On top of a motorcycle gearbox, an upright shaft opens the clutch, and this lever turns it. The datum is the shaft's axis, 8 mm above the foot of its 11 mm square, which is 15.5 mm high with a nut above. The clutch cable ends 332 mm toward the clutch side, 64 mm to the rear and 37 mm up, and pulls forward with up to 150 N while the shaft turns 8 degrees. The lid's flat top lies 18.5 mm below the datum; from 91 mm toward the clutch side, a hump on it stands in the way up to 14 mm behind the axis. It is exposed to rain, and 400 a year are wanted.

The lever has to go round the hump and then climb to the cable. A round bar of 14.9 mm does this in one piece: it slants to 64 mm behind the axis within the first 145 mm, runs straight past the hump, and rises 42 mm near its end. Bends of 28 mm radius spare the bar.

At the shaft, 150 N x 332 mm is 50 N m, which gives about 153 MPa in the bar. Forged 42CrMo4 takes that with plenty in hand, and a phosphate coat holds oil against rust.

The eye is 28 mm across at its middle and 16 mm high, 0.5 mm more than the square, so that the nut clamps it, with an 11.1 mm square hole. At the tip, a 5.5 mm cross hole takes the cable. Its mouth flares to 8.9 mm on the pull side, so the cable can swing, and a 3 mm slot from above lets the cable drop in.

The model, in FreeCAD:

```python
"""Release arm."""

import math

import FreeCAD as App
import Part
from FreeCAD import Vector

PLAY = 0.1
ARM_PATH = [Vector(0, 0, 0), Vector(145, 64, -5), Vector(240, 64, -5), Vector(280, 64, 37), Vector(341, 64, 37)]
ARM_BEND, ARM_TIP, ARM_H = 28, 9, 16

RELEASE_SQUARE = 11
ARM_END, CABLE_SLOT = ARM_PATH[-1] - Vector(ARM_TIP, 0, 0), 3


def rounded_path(points, radius):
    edges = []
    start = points[0]
    for before, corner, after in zip(points, points[1:], points[2:]):
        back = (before - corner).normalize()
        ahead = (after - corner).normalize()
        half = back.getAngle(ahead) / 2
        bend_start = corner + back * (radius / math.tan(half))
        bend_middle = corner + (back + ahead).normalize() * (radius / math.sin(half) - radius)
        bend_end = corner + ahead * (radius / math.tan(half))
        edges.append(Part.LineSegment(start, bend_start).toShape())
        edges.append(Part.Arc(bend_start, bend_middle, bend_end).toShape())
        start = bend_end
    edges.append(Part.LineSegment(start, points[-1]).toShape())
    return Part.Wire(edges)


def bulged_edge(start, end, radius):
    """An arc in the XZ plane that bulges to the right of start -> end."""
    chord = end - start
    sag = radius - math.sqrt(radius**2 - (chord.Length / 2) ** 2)
    middle = (start + end) * 0.5 + Vector(chord.z, 0, -chord.x).normalize() * sag
    return Part.Arc(start, middle, end).toShape()


def release_arm_forging():
    path = rounded_path(ARM_PATH, ARM_BEND)
    section = Part.Wire([Part.makeCircle(7.45, ARM_PATH[0], ARM_PATH[1])])
    rod = path.makePipeShell([section], True, False)

    tip_points = [(0, 0), (0, 14.9 / 2), (1.2, 12.5 / 2), (2.2, 0.5 / 2), (2.2, 0), (0, 0)]
    tip_profile = Part.makePolygon([ARM_PATH[-1] + Vector(x, y, 0) for x, y in tip_points])
    tip = Part.Face(tip_profile).revolve(ARM_PATH[-1], Vector(1, 0, 0), 360)

    bottom, middle, top = Vector(10, 0, -ARM_H / 2), Vector(14, 0, 0), Vector(10, 0, ARM_H / 2)
    hub_profile = Part.Wire(
        [
            Part.makeLine(Vector(0, 0, -ARM_H / 2), bottom),
            bulged_edge(bottom, middle, 10.5),
            bulged_edge(middle, top, 10.5),
            Part.makeLine(top, Vector(0, 0, ARM_H / 2)),
            Part.makeLine(Vector(0, 0, ARM_H / 2), Vector(0, 0, -ARM_H / 2)),
        ]
    )
    hub = Part.Face(hub_profile).revolve(Vector(0, 0, 0), Vector(0, 0, 1), 360)
    return rod.fuse(tip).fuse(hub)


square = RELEASE_SQUARE + PLAY
arm = release_arm_forging().cut(Part.makeBox(square, square, 20, Vector(-square / 2, -square / 2, -10)))

# countersunk screw hole across the arm's end
screw_start = ARM_END - Vector(0, 8, 0)
arm = arm.cut(Part.makeCylinder(5.5 / 2, 20, screw_start, Vector(0, 1, 0)))
arm = arm.cut(Part.makeCone(10 / 2, 0, 10 / 2, screw_start, Vector(0, 1, 0)))

# the cable's way in
arm = arm.cut(Part.makeBox(CABLE_SLOT, 30, 10, ARM_END - Vector(CABLE_SLOT / 2, 15, 0)))

result = arm.removeSplitter()
Part.show(result)
```
